A toothed belt, AT10, 100 wide and 4.5 thick, turns back round a wheel at each end of a lifting stage. The belt is clamped elsewhere, so the wheel transmits no torque.
- The belt wraps half way round, teeth inward. The inner faces of its two runs are 80 mm apart.
- The wheel turns on two sealed ball bearings, 25 × 52 × 15, on a fixed axle. Their outer faces lie 56 mm either side of the middle, and between them the axle is 32 mm thick.
- The slot around it is 124 mm wide.
- Radial load: 5 kN at peak acceleration, 11.5 kN in an emergency stop. Speed: up to about 280 rpm, both ways.
- The belt has to stay on track by itself.
- Number needed: 50 a year.

With no torque to pass on, the wheel can be smooth: the belt's teeth ride on a plain cylinder, and no teeth have to be cut. Their tips, 5 mm in every 10, bear on half of the 80 × 100 mm. Even 11.5 kN is only 2.9 MPa there, so 6061 is hard enough and keeps the moving stage light.

It is turned from the bar in two chuckings, 80 mm in diameter to suit the belt's runs and 112 mm long, flush with the bearings. A flange 4 mm thick at each end leaves 104 mm for the 100 mm belt. At 92 mm diameter the flanges stand 6 mm high, 1.5 mm above the belt's back.

The bearing seats are 15 deep and 0.02 under size for a press fit, with 14 mm of wall around them. The bore between them is 46 mm, which leaves a 3 mm shoulder for each outer ring and clears the axle.

The model, in FreeCAD:

```python
"""Idler. The belt is clamped, so its idlers carry no torque and are smooth."""

import FreeCAD as App
import Part
from FreeCAD import Vector

LEAD_IN = 0.5
FIT = 0.02  # a seat is so much under size for a press fit, or over size for a slip fit
IDLER_D, IDLER_W, IDLER_FLANGE, IDLER_BORE = 80, 112, (92, 4), 46
IDLER_BEARING = (25, 52, 15)


def turned(*corners):
    """A body of revolution about z, from its corners (diameter, z)."""
    points = [Vector(d / 2, 0, z) for d, z in corners]
    face = Part.Face(Part.makePolygon(points + points[:1]))
    return face.revolve(Vector(0, 0, 0), Vector(0, 0, 1), 360)


half, (flange, lip), (_, outside, width) = IDLER_W / 2, IDLER_FLANGE, IDLER_BEARING
outside -= FIT
end = [(IDLER_BORE, half - width), (outside, half - width), (outside, half - LEAD_IN), (outside + 2 * LEAD_IN, half),
       (flange, half), (flange, half - lip), (IDLER_D, half - lip)]
idler = turned(*end, *[(d, -z) for d, z in end[::-1]])

result = idler
Part.show(result)
```
